- We need 600 a year of this panel, which closes the back of a refrigerated benchtop centrifuge and lets its warm air out. Up to 2,000 W leaves that way.
- x from the housing's middle, to the right seen from the front; heights from the bench; mm. The housing is 670 wide, its base plate's underside at 50, its deck's top at 408.
- Side panels have M4 threads at x ±320, heights 90, 230, 360.
- The deck's rear edge, heights 404 to 408, carries a foam strip 3 thick in a gap of 2.
- Condenser, 10 ahead of the panel: x −308 to −164, heights 54 to 350. Two fans blow through it.
- Air from motor and inverter gathers high behind the chamber, about x 89.
- Mains inlet: body 33.5 × 53.5, upright, centre (205, 110), M4 screws 27 to each side.
- Earth: an M5 weld stud on the panel's inside at (−50, 110) takes a lead from the base.
- Fingers must stay out. The panel comes off to reach the lid's hinge nuts.

The side panels already offer threads to screw into, so this can be a flat sheet without a single bend: 2 mm DC01, 670 × 358 mm, laser-cut and powder-coated. Nine screws free it when someone has to reach the hinge nuts.

Behind the condenser are 54 slots of 64 × 6 mm in two columns, about 54 × 376 = 20,300 mm² of opening. They cover 136 × 266 mm, nearly the condenser's whole face, so the fans don't blow against closed sheet. Fifty more slots, 64 × 5 mm, lie high behind the chamber, where the warm air of motor and inverter collects. A finger can't enter 5 or 6 mm.

The top edge is level with the deck's top. The panel therefore covers the foam strip over its full height. It has to press it from 3 to 2 mm, to keep spills on the deck out of the housing. The screws at x ±320 alone would do so only near the sides: between them the top edge would be free for 640 mm. At about 0.03 N/mm² the strip, 4 mm high, pushes with 0.12 N/mm. Even if the sheet's whole height shared that load, it would bow by 5 × 0.12 × 640⁴ / (384 × 210,000 × 239) = 5 mm, so the strip would be left almost unpressed in the middle and a spill could get in.

The panel therefore has three more 5 mm holes at height 383, at x −130, 15 and 160, for M4 screws into the deck. The longest free span is then 190 mm, and the bow at most 0.3 mm even if only the 50 mm above the slots carry the load, so the strip stays pressed by at least 0.7 mm. The deck's designer is asked for the three lugs that take these screws: 20 mm wide and 6 mm thick, welded under the deck with their faces 2 mm beyond its edge, and tapped M4 21 mm below its underside.

The inlet's cut-out is 34 × 54 mm, 0.25 mm clear all round, with two 5.4 mm holes for clinch nuts, since 2 mm is too thin for an M4 thread. Powder under the screws makes them no sure earth, so the M5 earth stud, which the program leaves out, is welded on before coating and masked. Its lead must be on before the machine is plugged in.

The part in CadQuery (millimetres):

```python
"""Rear panel."""

import cadquery as cq

HALF_W = 335
REAR = 310
PANEL = 2
PLATE = 4
BASE_Z = 54
BROW_Z = 410
DECK_Z = BROW_Z - PANEL
REAR_SCREWS = [(x, z) for x in (-320, 320) for z in (90, 230, 360)]
DECK_SCREWS = [(x, 383) for x in (-130, 15, 160)]  # into lugs under the deck; they keep the top edge on its foam strip
INLET_AT = (205, 110)
CX = 89
BAY_X = -236


def rear_plane(x, z):
    return cq.Workplane("XZ", origin=(x, REAR, z))


result = (
    rear_plane(0, (BASE_Z - PLATE + DECK_Z) / 2)
    .rect(2 * HALF_W, DECK_Z - BASE_Z + PLATE)
    .extrude(PANEL)
    .edges("|Y")
    .fillet(2)
    .copyWorkplane(rear_plane(BAY_X, 205))
    .rarray(72, 10, 2, 27)
    .slot2D(64, 6)
    .cutBlind(PANEL)
    .copyWorkplane(rear_plane(CX, 310))
    .rarray(72, 10, 5, 10)  # warm air from motor and inverter
    .slot2D(64, 5)
    .cutBlind(PANEL)
    .copyWorkplane(rear_plane(0, 0))
    .pushPoints(REAR_SCREWS + DECK_SCREWS)
    .circle(2.5)
    .cutBlind(PANEL)
    .copyWorkplane(rear_plane(*INLET_AT))
    .rect(34, 54)
    .pushPoints([(-27, 0), (27, 0)])
    .circle(2.7)
    .cutBlind(PANEL)
)
```
